The housing of a 6.6 N m servo motor (20 N m at peak) carries the stator core, joins two end shields and sheds the heat without a fan; 5,000 are needed a year. Measured from its front face, the steel core (100.16 to 100.26 mm across, 120 long) lies from 40 to 160 mm and the rear shield seats at 200; both shields have 100.92 mm spigots 4 long, 1.5 mm O-rings of 101 bore, M5 screws at 51.2 mm to each side and 33 up and down, and a 3 mm dowel 27 to the side and 52 below the axis. It stays within the 115 mm square of the flange ahead, leaves room for M8 cap screws on a 130 mm diagonal circle, takes a connector on top (four M4, 41 mm square, centred at 167.5, leads passing at 175.5, M4 earth screw at 157.5), and sees -20 °C in storage and about 100 °C at work.

The core is larger than any plain 100 mm bore, so I use that: a 100 H7 seat grips it by 0.125 to 0.26 mm and gives direct heat contact. At -20 °C the tightest pair strains the wall 0.31 %, about 211 MPa, which calls for 6061-T6. The loosest pair holds to about 128 °C.

A constant section 200 mm long suits an extrusion, sawn and then bored. Over the core the wall is 7.5 mm at the middle of each side. The corners are cut back to 37 mm from the axis, which leaves about 2.5 mm beside a 13 mm screw head. Shallow grooves run along the edges.

A shoulder at 160 mm stops the core, with a relief before it so that the boring tool can run out. Both ends have 101 mm registers with the O-ring groove in the corner. The lead opening, 24 x 14 mm, has a rebate for a grommet. The threads for the shields and the connector are blind, so nothing leaks through them.

The part in CadQuery (millimetres):

```python
"""Housing. z = 0 is its front face, with z pointing rearward and y up.
Names that end in _AT count from the motor's mounting face, 10 mm (FLANGE) ahead of that."""

from math import radians, tan
import cadquery as cq

BREAK = 0.3
PITCH = {3: 0.5, 4: 0.7, 5: 0.8, 6: 1.0}
GROOVE_WIDTH = 2.1
GROOVE_DEPTH = 1.15
FRAME = 115
FLANGE = 10
HEIGHT = FRAME / 2
TIE_X, TIE_Y = 51.2, 33  # the M5 screws of both shields
DOWEL, DOWEL_LENGTH, DOWEL_PROUD, DOWEL_SPOT = 3, 8, 2.5, (27, -52)
HOUSING = 200
NOTCH, NOTCH_RADIUS = 37, 8
FLUTES, FLUTE_WIDTH, FLUTE_DEPTH = (27.5, 33.3), 4.4, 2.2
RAW_BORE, REGISTER, SPIGOT = 98, 101, 4
TIE_THREAD, TIE_DRILL = 13, 16.5
OPENING, OPENING_CORNER, OPENING_AT = (24, 14), 5, 185.5  # for the leads
GROMMET_RIM = (1.2, 1.5)
EARTH_AT = 167.5  # the earth screw; its cable lug clears the connector's walls whichever way the connector faces
CORE_AT, CORE = 50, 120
CORE_END = CORE_AT + CORE
STATOR_D = 100
FOOT_AT = 177.5
FOOT_PITCH = 41


def corners(x, y):
    return [(x, y), (-x, y), (-x, -y), (x, -y)]


TIES = corners(TIE_X, TIE_Y)
FOOT_SCREWS = corners(FOOT_PITCH / 2, FOOT_PITCH / 2)


def turned(points):
    """A solid of revolution about z, from (radius, z) corners."""
    return cq.Workplane("XZ").polyline(points).close().revolve(360, (0, 0, 0), (0, 1, 0))


def reamed(d, depth):
    """A blind reamed hole, sunk toward -z, with the pilot drill's tip under it."""
    pilot = d / 2 - 0.1
    return turned([(0, 1), (d / 2, 1), (d / 2, -depth), (pilot, -depth), (pilot, -depth - 0.6), (0, -depth - 0.6 - pilot / tan(radians(70)))])


def tapped(d, thread, depth):
    """A blind tapped hole, sunk toward -z."""
    core = (d - PITCH[d]) / 2
    return turned([(0, 1), (d / 2, 1), (d / 2, -thread), (core, -thread), (core, -depth), (0, -depth - core / tan(radians(70)))])


def facing_front(z):
    """A face at z that looks toward the shaft end; y is turned over on it."""
    return cq.Plane(origin=(0, 0, z), xDir=(1, 0, 0), normal=(0, 0, -1))


def level(z):
    return cq.Plane(origin=(0, 0, z), xDir=(1, 0, 0), normal=(0, 0, 1))


def turned_over(points):
    return [(x, -y) for x, y in points]


def placed(tool, plane, points):
    return cq.Workplane(plane).pushPoints(points).eachpoint(tool.val(), useLocalCoordinates=True)


def frame_block():
    """The square with its four corners relieved for the mounting bolts."""
    reach = NOTCH + 1
    return (
        cq.Workplane("XY")
        .box(FRAME, 2 * NOTCH, HOUSING, centered=(True, True, False))
        .union(cq.Workplane("XY").box(2 * NOTCH, FRAME, HOUSING, centered=(True, True, False)))
        .edges("|Z and (>X or <X or >Y or <Y)")
        .fillet(0.6)
        .edges("|Z")
        .edges(cq.selectors.BoxSelector((-reach, -reach, -1), (reach, reach, HOUSING + 1)))
        .fillet(NOTCH_RADIUS)
    )


def register_profile(d):
    """A spigot's seat with its O-ring groove: (radius, depth below the face)."""
    return [(d / 2 + GROOVE_WIDTH, 0), (d / 2 + GROOVE_WIDTH, GROOVE_DEPTH), (d / 2 + BREAK, GROOVE_DEPTH), (d / 2, GROOVE_DEPTH + BREAK)]


REGISTER_DEPTH = SPIGOT + 1
STATOR_STOP, STATOR_RELIEF = CORE_END - FLANGE, 4
HOUSING_FRONT_BORE = [*register_profile(REGISTER), (REGISTER / 2, REGISTER_DEPTH), (STATOR_D / 2, REGISTER_DEPTH + 2), (STATOR_D / 2, STATOR_STOP - STATOR_RELIEF),
                      (STATOR_D / 2 + 0.5, STATOR_STOP - STATOR_RELIEF / 2), (STATOR_D / 2 + 0.5, STATOR_STOP)]
HOUSING_REAR_BORE = [*register_profile(REGISTER), (REGISTER / 2, REGISTER_DEPTH)]
DOWEL_DEPTH = DOWEL_LENGTH - DOWEL_PROUD
FOOT_THREAD, FOOT_DRILL = 7.5, 10


def opening(grow, plane, depth):
    return (
        cq.Workplane(plane)
        .rect(OPENING[0] + 2 * grow, OPENING[1] + 2 * grow)
        .extrude(-depth)
        .edges("|Y")
        .fillet(OPENING_CORNER + grow)
    )


flutes = (
    cq.Workplane("XY")
    .pushPoints([p for y in FLUTES for p in corners(HEIGHT, y) + corners(y, HEIGHT)])
    .rect(2 * FLUTE_DEPTH, FLUTE_WIDTH)
    .extrude(HOUSING)
    .edges("|Z")
    .fillet(0.8)
)

housing = (
    frame_block()
    .cut(flutes)
    .cut(cq.Workplane("XY").circle(RAW_BORE / 2).extrude(HOUSING))
    .cut(turned([(0, 0), *HOUSING_FRONT_BORE, (0, STATOR_STOP)]))
    .cut(turned([(r, HOUSING - z) for r, z in [(0, 0), *HOUSING_REAR_BORE, (0, REGISTER_DEPTH)]]))
)

for face, dowel in ((facing_front(0), turned_over([DOWEL_SPOT])), (level(HOUSING), [DOWEL_SPOT])):
    housing = housing.cut(placed(tapped(5, TIE_THREAD, TIE_DRILL), face, TIES))
    housing = housing.cut(placed(reamed(DOWEL, DOWEL_DEPTH), face, dowel))

top = cq.Plane(origin=(0, HEIGHT, OPENING_AT - FLANGE), xDir=(1, 0, 0), normal=(0, 1, 0))  # y runs toward the shaft end on it
foot_screws = [(x, y + OPENING_AT - FOOT_AT) for x, y in FOOT_SCREWS]
housing = (
    housing
    .cut(placed(tapped(4, FOOT_THREAD, FOOT_DRILL), top, foot_screws))
    .cut(cq.Workplane(top).center(0, OPENING_AT - EARTH_AT).circle(2).extrude(-12))
    .cut(opening(0, top, 14))
    .cut(opening(GROMMET_RIM[0], top, GROMMET_RIM[1]))
)

result = housing
```
